At each end of a 50 A shunt, a terminal joins the load cable and a meter lead to a resistance strip. Take the terminal's centre as datum, with +x towards the cable. The insulating seat has ridges 23.2 mm apart at x = ±11.6, is 23 mm wide, and lets an M3 screw up through its centre, reaching 3.6 mm above the seat. It has pockets for an M5 load screw's tip at (5.5, -5) and an M4 meter screw's tip at (-5.5, 5).

The strip, 10.4 wide and 1 thick, arrives from -x at least 1 mm above the seat. Its end, rounded to R8.8, reaches x = -7.7 and must be joined with little resistance. Lugs are 1.5 mm thick; the screws are tightened to 2 and 1.2 N m. The top may stand 6 mm above the seat. The shunt's other end is the mirror image, and 200,000 terminals are needed a year.

Half-hard copper carries 50 A with little loss and is still hard enough to thread. The plate is cropped from 20 x 4 bar to 23 mm, which leaves 0.1 mm at each ridge, then drilled, tapped, slotted and nickel plated.

The thickness is set by the M5 thread. After 0.3 chamfers about 3.4 mm of it carries, and the pull at 2 N m, 2 / (0.2 x 0.005) = 2000 N, averages 37 MPa over the thread cylinder.

The strip is soft-soldered into a slot 1.1 high, which gives 0.05 of solder on each face. Brazing would soften the threads. An 18 mm disc cutter leaves an R9 bottom, 4 deep, so a 0.2 gap remains behind the strip for flux and air to leave at both sides. The curve also leaves 1.1 mm of copper beside the M4 hole; a square slot of that depth would touch it.

With the slot at mid-thickness and all threads right through, the plate turned over is its own mirror image, so one shape serves both ends.

The model, in CadQuery:

```python
"""Terminal plate. Both faces are alike: turned over, the right plate is the left one."""

import cadquery as cq

STRIP_T = 1
PLATE_L, PLATE_W, PLATE_T, PLATE_R = 23, 20, 4, 0.3
TERMINAL_DX, TERMINAL_DY, CHAMFER = 5.5, 5, 0.3
SLOT_D, SLOT_DEPTH, SOLDER_GAP = 18, 4, 0.05  # sawn slot for the strip's round end
CURRENT_D = 5
CURRENT_PITCH = 0.8
SENSE_D = 4
SENSE_PITCH = 0.7
FIX_D = 3
FIX_PITCH = 0.5
SLOT_W = STRIP_T + 2 * SOLDER_GAP
SLOT_X = -PLATE_L / 2 + SLOT_DEPTH - SLOT_D / 2
PLATE_HOLES = [((TERMINAL_DX, -TERMINAL_DY), CURRENT_D, CURRENT_PITCH),
               ((-TERMINAL_DX, TERMINAL_DY), SENSE_D, SENSE_PITCH),
               ((0, 0), FIX_D, FIX_PITCH)]

plate = cq.Workplane("XY").box(PLATE_L, PLATE_W, PLATE_T).edges().fillet(PLATE_R)
for at, d, _ in PLATE_HOLES:
    plate = plate.moveTo(*at).circle(d / 2).cutThruAll()
plate = plate.faces("|Z").edges("%CIRCLE").chamfer(CHAMFER)

slot = cq.Workplane("XY").center(SLOT_X, 0).cylinder(SLOT_W, SLOT_D / 2)
plate = plate.cut(slot)

result = plate
```
